A router's spindle motor hangs in a split clamp and is cooled by a water jacket. Design the jacket's outer wall, which is also the clamping surface. We need 3,000 a year.

- **Clamp:** for 80 mm h7. It is 80 mm tall and needs 40 mm of height setting. The outside must run true to the body's bearing bores.
- **Body, from its front face:** nickel-plated steel, with a 78 mm rim up to 2 mm, then a 76.06 mm jacket up to 142 mm. Water runs in open lanes 12 mm wide.
- **O-rings:** two, of 2 mm cord, in grooves with a 73 mm floor, centred at 14.5 and 127.5 mm. The wall goes on over them from the rear.
- **Ends:** an 80 mm flange and an 80 mm cap must seat on the body at 0 and 142 mm.
- **Conditions:** inhibited water at 3 bar; parts warm by 30 K.

Water wets the inside, and the outside is ground, which would cut through a plated coat. So I turn and bore the sleeve from 304 stainless tube. It is shrunk on, then ground outside to 80 mm h7, so that it runs true to the body's bores.

The 76 mm bore gives 0.06 mm of grip. Stainless grows more than the body, which costs 76 x 6e-6 x 30 = 0.014 mm when warm. The grip stresses the 2 mm wall to about 0.06 / 76 x 193,000 = 152 MPa; 3 bar adds at most 0.3 x 38 / 2 = 5.7 MPa.

At the front, a 78.4 mm counterbore passes over the rim and ends in a stop 1.9 mm deep. From there the bore narrows from 77.2 to 76 mm over 2 mm. This lead-in starts wider than the 77 mm O-rings and squeezes them gradually, by 25% in the end.

The length is 141.6 mm. It covers the clamp's 120 mm and leaves 0.1 mm in front and 0.3 mm behind, so flange and cap seat on the body.

The part in FreeCAD (millimetres):

```python
"""Sleeve, drawn from its own front end, which lies 0.1 mm behind the body's front face."""

import FreeCAD as App
import Part
from FreeCAD import Vector

CASE_D, CASE_L = 80, 188  # h7, for a standard 80 mm spindle clamp
FLANGE_L, CAP_L = 18, 28
BODY_L = CASE_L - FLANGE_L - CAP_L
JACKET_D = 76
RIM_D, RIM_L = 78, 2  # stop for the sleeve
FRONT_SEAM, REAR_SEAM = 0.1, 0.3  # at the sleeve's ends, so that flange and cap seat on the body
SLEEVE_L, SLEEVE_STOP = BODY_L - FRONT_SEAM - REAR_SEAM, RIM_L - FRONT_SEAM
SLEEVE_OUTSIDE = [(CASE_D, 0, 0.2), (CASE_D, SLEEVE_L, 0.2)]  # ground to size on the body
SLEEVE_BORE = [(RIM_D + 0.4, 0), (RIM_D + 0.4, SLEEVE_STOP), (JACKET_D + 1.2, SLEEVE_STOP),
               (JACKET_D, SLEEVE_STOP + 2), (JACKET_D, SLEEVE_L, 0.5)]  # the stop, then a lead-in for the O-rings


def chamfered(outline):
    """A closed outline as points in the XZ plane, with its chamfers cut."""
    corners = [Vector(p[0] / 2, 0, p[1]) for p in outline]
    points = []
    for k, (corner, given) in enumerate(zip(corners, outline)):
        if len(given) == 2:
            points.append(corner)
            continue
        for other in (corners[k - 1], corners[(k + 1) % len(corners)]):
            points.append(corner + (other - corner).normalize() * given[2])
    return points


def section(outside, bore):
    """Half section of a turned piece."""
    points = chamfered(bore + outside[::-1])
    return Part.Face(Part.makePolygon(points + points[:1]))


sleeve = section(SLEEVE_OUTSIDE, SLEEVE_BORE).revolve(Vector(0, 0, 0), Vector(0, 0, 1), 360)

result = sleeve
Part.show(result)
```
